Ten LEDs shine down from a board under a quadcopter's nose, and this lens covers them and takes the scrapes of landing. The craft needs one, so 2,000 a year. Datum is the craft's centre, on the underside of the floor plate, 9 mm above the ground. The board is 20 x 20 x 0.8 mm, centred at x -43.8 against the plate. M2 x 8 cap screws, with heads 3.8 mm wide and 2 mm high, come up at (-43.8, ±13.8) into nuts on top of the plate. Behind, the arms' roots end at about x -30 out to 20 mm off centre. From there their front edges run to (-31.5, ±28), and only then turn outward and forward along the arms, which lie at 53.5° to the x axis.

Light must get out and stones must not get in, so I choose smoked polycarbonate, moulded as a shallow tray 3.6 mm deep. It stays 5.4 mm off the ground.

A 21 x 21 mm pocket, 2.4 mm deep, takes the board with 0.5 mm of play all round. It leaves 1.6 mm of height for the LEDs and a 1.2 mm window below them. The outline widens toward the rear to about 25 mm off centre and fills the corner between plate and arms, with 0.8 mm of air to the roots.

Those wings would be 3.6 mm thick if solid and would sink as they cool, so they are hollowed from below to 1.2 mm. The strips that carry the screws, between the pocket and these hollows, would be 6.5 mm wide and 3.6 mm thick if solid, and would sink too. So they are also hollowed from below, 2.4 mm deep, ahead of and behind each screw, leaving walls of about 1.2 mm to the pocket, the counterbore and the outside, and 1.2 to 1.9 mm to the wing's hollow. The outer sides have 2° of draft. With upright walls the pocket, the hollows and the counterbores would drag on the steel, so they and the screw holes have 1°, widening toward their mouths by only 0.04 mm a side at most. Counterbores of 4.2 x 2 mm bring the screw heads flush.

The part in CadQuery (millimetres):

```python
"""Front lens. A smoked tray under the bottom plate; its wings fill the angle between plate and arms."""

import math
import cadquery as cq

M2_CLEAR = 2.2
HEAD_RECESS = 4.2
LENS_H, LENS_WALL, LENS_RECESS = 3.6, 1.2, 2
DRAFT = 1  # degrees, in every opening; each widens toward its mouth
FRONT_LENS = [(-57, 15.2, 2), (-32, 25.4, 1), (-30.8, 19, 3)]
FRONT_WING = [(-47, 17, 0.6), (-32.6, 17, 0.8), (-33.4, 22.8, 0.8)]
# Ahead of and behind each screw, so that the strips which carry the screws don't sink
STRIP_HOLLOWS = [[(-55.7, 11.7, 0.8), (-47.6, 11.7, 0.8), (-46.3, 18.1, 0.6), (-55.7, 14.3, 0.8)],
                 [(-40.5, 11.7, 0.8), (-32.2, 11.7, 0.8), (-32.2, 15.8, 0.8), (-40.5, 15.8, 0.8)]]
BELLY_SIZE = 20
BELLY_X = -43.8
BELLY_SCREW_Y = 13.8
SIDES = (-1, 1)
BELLY_HOLES = [(BELLY_X, j * BELLY_SCREW_Y) for j in SIDES]


def outline(corners):
    """A sketch through corners (x, y, radius)."""
    points = [(x, y) for x, y, _ in corners]
    sketch = cq.Sketch().polygon([*points, points[0]])
    for x, y, radius in corners:
        sketch = sketch.vertices(cq.selectors.NearestToPointSelector((x, y, 0))).fillet(radius).reset()
    return sketch


def symmetric(half):
    """The whole outline from the half on one side of the x axis."""
    return [*half, *((x, -y, radius) for x, y, radius in reversed(half))]


lens = cq.Workplane("XY").placeSketch(outline(symmetric(FRONT_LENS))).extrude(-LENS_H, taper=2)

belly = (
    cq.Workplane("XY", origin=(BELLY_X, 0, 0))
    .placeSketch(cq.Sketch().rect(BELLY_SIZE + 1, BELLY_SIZE + 1).vertices().fillet(0.8).reset())
    .extrude(LENS_WALL - LENS_H, taper=DRAFT)
    .faces("<Z").edges().fillet(0.4)
)
lens = lens.cut(belly)

underside = cq.Workplane("XY", origin=(0, 0, -LENS_H))
for corners in [FRONT_WING, *STRIP_HOLLOWS]:
    hollow = (
        underside.placeSketch(outline(corners))
        .extrude(LENS_H - LENS_WALL, taper=DRAFT)
        .faces(">Z").edges().fillet(0.4)
    )
    lens = lens.cut(hollow).cut(hollow.mirror("XZ"))

for bore, depth in ((M2_CLEAR, LENS_H), (HEAD_RECESS, LENS_RECESS)):
    mouth = bore / 2 + depth * math.tan(math.radians(DRAFT))
    lens = lens.cut(underside.pushPoints(BELLY_HOLES).circle(mouth).extrude(depth, taper=DRAFT))

result = lens
```
